Design the upright that carries a toy's gearmotor on its base. Heights are above the deck; y runs rearward from the deck's centre. The gearbox is 22.4 mm wide, with its rear face at y 9.4, shaft at height 62, and two M3 holes at x ±8.75, height 41.4, for 25 mm screws from the front. A 4.6 mm boss stands 2 mm off that face at height 50.5. Up to height 32.4, the strap that holds the motor and the lug it hooks on reach back to y 10.7. The motor's 10 mm end boss reaches down to height 8.5. A 9 mm crank hub turns with the shaft, and its arm begins at y 28.6. The deck has a slot 8 × 2 mm, 5 deep, at y 11.5, and 2.6 mm holes at x ±10, y 2. Two 1.2 mm leads need strain relief, and their connector, 7 × 7.4 × 5.8 mm, a seat at height 82. The handle, 30 mm off the shaft, takes 20 N. Children assemble it with screwdrivers; 50,000 a year.

A flat plate would bend under the handle, so this is a channel round the gearbox's back and sides: a 2.4 mm plate with 1.8 mm flanges. Beside the shaft, 20 N × 30 mm over about 80 mm³ gives 7.5 MPa, low for ABS.

A bush reaches back to 0.4 mm from the crank's arm and bears on the hub over a 3 mm land of 9.2 mm. The gearbox sits on two pads and a ring, 2 mm high, and a hole clears its boss. Hexagonal pockets of 5.6 mm behind the pads stop the nuts turning, so no spanner is needed. Two rails steady the motor's end boss.

Slits 1 mm wide pinch the leads, and two barbed jaws hold the connector. Below, a tongue enters the deck's slot beside two screw bosses.

It is moulded front to back, with a slide from below for the hollow foot.

CAD program (build123d, mm):

```python
"""Holder."""

import math
from build123d import *

DRAFT = 1
SHUT_DRAFT = 3
BORE_DRAFT = 0.5
LEAD_IN = 0.3
ROOT_R = 0.5
TAP_PILOT = 1.65
TAP_DEPTH = 6.6
BOLT_L = 25
BASE_H = 10
SOCKET_Y = 11.5
SOCKET_SLOT = (8, 2)
FOOT_SCREWS = [(-10, 2), (10, 2)]
SHAFT_Z = 72
BOX_W = 22.4
BOX_HALF = 9.4
MOUNT_X = 8.75
MOUNT_Y = 20.6
MOUNTS = [(side * MOUNT_X, MOUNT_Y) for side in (-1, 1)]
MODULE = 0.5
WHEEL_TEETH = 32
PINION_TEETH = 14
CENTRES = MODULE * (WHEEL_TEETH + PINION_TEETH) / 2
SHAFT_END = 18.4
TAIL_D = 10
MOTOR_PLAY = 0.2
PEDESTAL_H, PEDESTAL_FRONT, SLOT_W, SLOT_L, SLOT_Z = 8, -8.5, 1.5, 2.5, 5
HOLDER_H, HOLDER_R, HOLDER_WALL, CHANNEL_PLAY = 88, 2, 1.8, 0.2
PLATE_T, FLANGE_KNEE, FLANGE_TOP, FLANGE_TOP_L = 2.4, 20, 68, 6
SPACER_D, SPACER_L, BOLT_CLEAR, NUT_POCKET_AF, CAP_HOLE = 8.4, 2, 3.5, 5.6, 5.4
BUSH_D, BUSH_PLAY, BUSH_LAND, THRUST_GAP = 13, 0.2, 3, 0.4
CRADLE_T, CRADLE_H, ROOM_W, ROOM_H, ROOM_R = 1.4, 1.2, 22, 6.5, 0.7
TONGUE_L, TONGUE_PLAY, FOOT_BOSS_R = 4, 0.2, 2.3
CLIP_H, CLIP_W, CLIP_DEPTH = 16, 1, 2.8
JAW_W, JAW_T, JAW_PLAY, BARB_H, BARB_L, STOP_T, STOP_H = 4.5, 1.2, 0.1, 0.5, 1.6, 1, 0.7
CHANNEL_W = BOX_W + 2 * CHANNEL_PLAY
HOLDER_W = CHANNEL_W + 2 * HOLDER_WALL
PLATE_FRONT = BOX_HALF + SPACER_L
PLATE_BACK = PLATE_FRONT + PLATE_T
BOLT_Z = SHAFT_Z - MOUNT_Y
BOLTS = [(x, BOLT_Z - BASE_H) for x, _ in MOUNTS]
FINGER_GAP = 13  # from the arm to all that it passes; EN 71-1 asks for more than 12 at a starting handle
SOCKET_BOSS_D = 9
SOCKET_L = 7
CRANK_AT = SHAFT_END - SOCKET_L
HUB_L = BOLT_L - BOX_HALF + FINGER_GAP - CRANK_AT
BUSH_END = CRANK_AT + HUB_L - THRUST_GAP
SHROUD_L = 7
SHROUD_W = 7.4
SHROUD_H = 5.8
CONNECTOR_X = -11
CONNECTOR_Z = 92


def mirrored(half):
    """The corners of an outline that is symmetric about x = 0, from those of its right half."""
    return [*half, *((-x, y, r) for x, y, r in reversed(half))]


def outline(corners):
    """A face through corners (x, y, radius)."""
    if sum(a[0] * b[1] - a[1] * b[0] for a, b in zip(corners, corners[1:] + corners[:1])) < 0:
        corners = corners[::-1]
    with BuildSketch() as face:
        with BuildLine():
            FilletPolyline(*[(x, y) for x, y, _ in corners], radius=[r for _, _, r in corners], close=True)
        make_face()
    return face.sketch.face()


def drafted(corners, height):
    """A block on that outline, whose sides lean in."""
    with BuildPart() as block:
        extrude(outline(corners), height)
        draft(block.faces().sort_by(Axis.Z)[1:-1], Plane.XY, DRAFT)
    return block.part


def cored_holes(places, diameter, start, depth):
    """Holes from the height start along z, of that diameter at their far end and wider at their mouth by the draft."""
    with BuildPart() as holes:
        with BuildSketch(Plane.XY.offset(start + depth)):
            with Locations(places):
                Circle(diameter / 2)
        extrude(amount=-depth, taper=-BORE_DRAFT)
    return holes.part


def across(y):
    """The plane square to y at that place: x to the right, y up, its normal to the front."""
    return Plane.XZ.offset(-y)


def holder_channel():
    """Pedestal, upright plate and the two flanges that stiffen it."""
    with BuildPart() as channel:
        with BuildSketch(across(PLATE_BACK)):
            RectangleRounded(HOLDER_W, 2 * HOLDER_H, HOLDER_R)
        extrude(amount=PLATE_BACK - PEDESTAL_FRONT, taper=BORE_DRAFT)
        with BuildSketch(across(PLATE_FRONT)):
            with Locations((0, PEDESTAL_H + HOLDER_H / 2)):
                RectangleRounded(CHANNEL_W, HOLDER_H, ROOM_R)
        extrude(amount=PLATE_BACK - PEDESTAL_FRONT, taper=-BORE_DRAFT, mode=Mode.SUBTRACT)
        with BuildSketch(Plane.YZ):
            Polygon((PEDESTAL_FRONT, 0), (PLATE_BACK, 0), (PLATE_BACK, HOLDER_H), (PLATE_FRONT, HOLDER_H), (PLATE_FRONT, FLANGE_TOP + FLANGE_TOP_L),
                    (PLATE_FRONT - FLANGE_TOP_L, FLANGE_TOP), (PEDESTAL_FRONT, FLANGE_KNEE), align=None)
        extrude(amount=HOLDER_W, both=True, mode=Mode.INTERSECT)
    return channel.part


def jaw_wedge():
    """The width of the socket's jaws and of their window, which narrows toward the front where steel shuts on steel."""
    with BuildPart() as wedge:
        with BuildSketch(across(PLATE_BACK)):
            with Locations((CONNECTOR_X + SHROUD_L / 2, CONNECTOR_Z - BASE_H)):
                Rectangle(JAW_W, 2 * SHROUD_H)
        extrude(amount=2 * SHROUD_W, taper=SHUT_DRAFT)
    return wedge.part


def socket_jaws():
    """Two barbed jaws that snap over the socket's shroud, and a stop at each end of it."""
    middle, height = CONNECTOR_X + SHROUD_L / 2, CONNECTOR_Z - BASE_H
    inside, catch = SHROUD_H / 2 + JAW_PLAY, PLATE_FRONT - SHROUD_W - JAW_PLAY
    lean = (PLATE_FRONT - catch) * math.tan(math.radians(BORE_DRAFT))
    jaw = [(PLATE_FRONT, inside + lean), (catch, inside), (catch, inside - BARB_H), (catch - BARB_L / 4, inside - BARB_H + lean / 4),
           (catch - BARB_L, inside + JAW_T / 3), (catch - BARB_L, inside + JAW_T - lean), (PLATE_FRONT, inside + JAW_T + lean)]
    with BuildPart() as jaws:
        with BuildSketch(Plane.YZ.offset(middle)):
            for side in (-1, 1):
                add(outline([(y, height + side * z, 0) for y, z in jaw]))
        extrude(amount=JAW_W, both=True)
        add(jaw_wedge(), mode=Mode.INTERSECT)
        with BuildSketch(across(PLATE_FRONT)):
            with Locations([(middle + side * (SHROUD_L + STOP_T + 2 * JAW_PLAY) / 2, height) for side in (-1, 1)]):
                Rectangle(STOP_T, SHROUD_H)
        extrude(amount=STOP_H)
    return jaws.part


def jaw_window():
    """The window behind the jaws, run on to their barbs."""
    depth = PLATE_T + SHROUD_W + JAW_PLAY
    with BuildPart() as window:
        with BuildSketch(across(PLATE_BACK - depth)):
            with Locations((CONNECTOR_X + SHROUD_L / 2, CONNECTOR_Z - BASE_H)):
                Rectangle(JAW_W, SHROUD_H + 2 * JAW_PLAY)
        extrude(amount=-depth, taper=-BORE_DRAFT)
        add(jaw_wedge(), mode=Mode.INTERSECT)
    return window.part


def pedestal_room():
    """The hollow under the pedestal, round the two screw bosses and the tongue's root."""
    side, (x, y) = ROOM_W / 2, FOOT_SCREWS[1]
    rear, tongue_x, tongue_y = PLATE_BACK - HOLDER_WALL, SOCKET_SLOT[0] / 2 + ROOT_R, SOCKET_Y - SOCKET_SLOT[1] / 2
    half = [(side, PEDESTAL_FRONT + HOLDER_WALL, ROOM_R), (side, y - FOOT_BOSS_R, ROOM_R), (x - FOOT_BOSS_R, y - FOOT_BOSS_R, FOOT_BOSS_R - LEAD_IN),
            (x - FOOT_BOSS_R, y + FOOT_BOSS_R, FOOT_BOSS_R - LEAD_IN), (side, y + FOOT_BOSS_R, ROOM_R),
            (side, rear, ROOM_R), (tongue_x, rear, ROOM_R), (tongue_x, tongue_y, ROOM_R)]
    with BuildPart() as room:
        add(drafted(mirrored(half), ROOM_H))
        fillet(room.edges().group_by(Axis.Z)[-1], ROOT_R)
        add(cored_holes(FOOT_SCREWS, TAP_PILOT, 0, TAP_DEPTH))
    return room.part


def nut_pockets():
    """Closed pockets that keep the ISO 10511 M3 nuts from turning."""
    with BuildPart() as pockets:
        with BuildSketch(across(PLATE_FRONT)):
            with Locations(BOLTS):
                RegularPolygon(NUT_POCKET_AF / 2, 6, major_radius=False, rotation=30)
        extrude(amount=-PLATE_T, taper=-BORE_DRAFT)
    return pockets.part


def bush_bore():
    """The bore for the crank's hub: it bears on a land at the outer end."""
    land, start = (SOCKET_BOSS_D + BUSH_PLAY) / 2, BUSH_END - BUSH_LAND
    mouth = land + (start - BOX_HALF) * math.tan(math.radians(DRAFT))
    with BuildPart() as bore:
        with BuildSketch(Plane.XY.offset(SHAFT_Z - BASE_H)):
            Polygon((0, BOX_HALF), (mouth, BOX_HALF), (land, start), (land, BUSH_END - LEAD_IN), (land + LEAD_IN, BUSH_END), (0, BUSH_END), align=None)
        revolve(axis=Axis((0, 0, SHAFT_Z - BASE_H), (0, 1, 0)))
    return bore.part


shaft = (0, SHAFT_Z - BASE_H)
with BuildPart() as holder:
    add(holder_channel())
    # Two rails cradle the motor's rear boss
    with BuildSketch(across(PLATE_FRONT)):
        with Locations([(side * (TAIL_D + MOTOR_PLAY + CRADLE_T) / 2, PEDESTAL_H) for side in (-1, 1)]):
            Rectangle(CRADLE_T, 2 * CRADLE_H)
    extrude(amount=PLATE_FRONT + TAIL_D / 2, taper=BORE_DRAFT)
    # The gearbox is seated on three places, clear of its strap: a pad at each bolt and a ring round the shaft
    with BuildSketch(across(PLATE_FRONT)):
        with Locations(BOLTS):
            Circle(SPACER_D / 2)
        with Locations(shaft):
            Circle(BUSH_D / 2)
    extrude(amount=SPACER_L)
    with BuildSketch(across(PLATE_BACK)):
        with Locations(shaft):
            Circle(BUSH_D / 2)
    extrude(amount=PLATE_BACK - BUSH_END, taper=DRAFT)
    fillet(holder.faces().filter_by(Plane.XZ).filter_by_position(Axis.Y, PLATE_BACK - 0.01, PLATE_BACK + 0.01)[0].inner_wires()[0].edges(), ROOM_R)
    add(bush_bore(), mode=Mode.SUBTRACT)
    # Holes on the TT gearmotor's 17.5 centres, and one that clears its round boss
    with BuildSketch(across(PLATE_BACK)):
        with Locations(BOLTS):
            Circle(BOLT_CLEAR / 2)
        with Locations((0, SHAFT_Z - BASE_H - CENTRES)):
            Circle(CAP_HOLE / 2)
    extrude(amount=PLATE_T + SPACER_L, taper=-BORE_DRAFT, mode=Mode.SUBTRACT)
    add(nut_pockets(), mode=Mode.SUBTRACT)
    # A slit in each flange pinches a motor lead, and takes any pull off its terminal
    root, half = PEDESTAL_FRONT + CLIP_DEPTH, CLIP_W / 2
    mouth = half + CLIP_DEPTH * math.tan(math.radians(BORE_DRAFT))
    slit = [(root, half), (PEDESTAL_FRONT + 2 * LEAD_IN, mouth), (PEDESTAL_FRONT, mouth + 2 * LEAD_IN)]
    with BuildSketch(Plane.YZ):
        add(outline([(y, CLIP_H + z, 0) for y, z in slit] + [(y, CLIP_H - z, 0) for y, z in reversed(slit)]))
    extrude(amount=HOLDER_W, both=True, mode=Mode.SUBTRACT)
    # The socket's seat
    add(socket_jaws())
    add(jaw_window(), mode=Mode.SUBTRACT)
    add(pedestal_room(), mode=Mode.SUBTRACT)
    # The tongue plugs into the base's rear socket
    with BuildSketch():
        with Locations((0, SOCKET_Y)):
            SlotOverall(*(size - TONGUE_PLAY for size in SOCKET_SLOT))
    extrude(amount=-TONGUE_L, taper=BORE_DRAFT)
    chamfer(holder.edges().group_by(Axis.Z)[0], LEAD_IN)
    with BuildSketch(across(PEDESTAL_FRONT)):
        with Locations((0, SLOT_Z)):
            SlotOverall(SLOT_L, SLOT_W, rotation=90)
    extrude(amount=-2 * HOLDER_WALL, mode=Mode.SUBTRACT)

result = holder.part
```
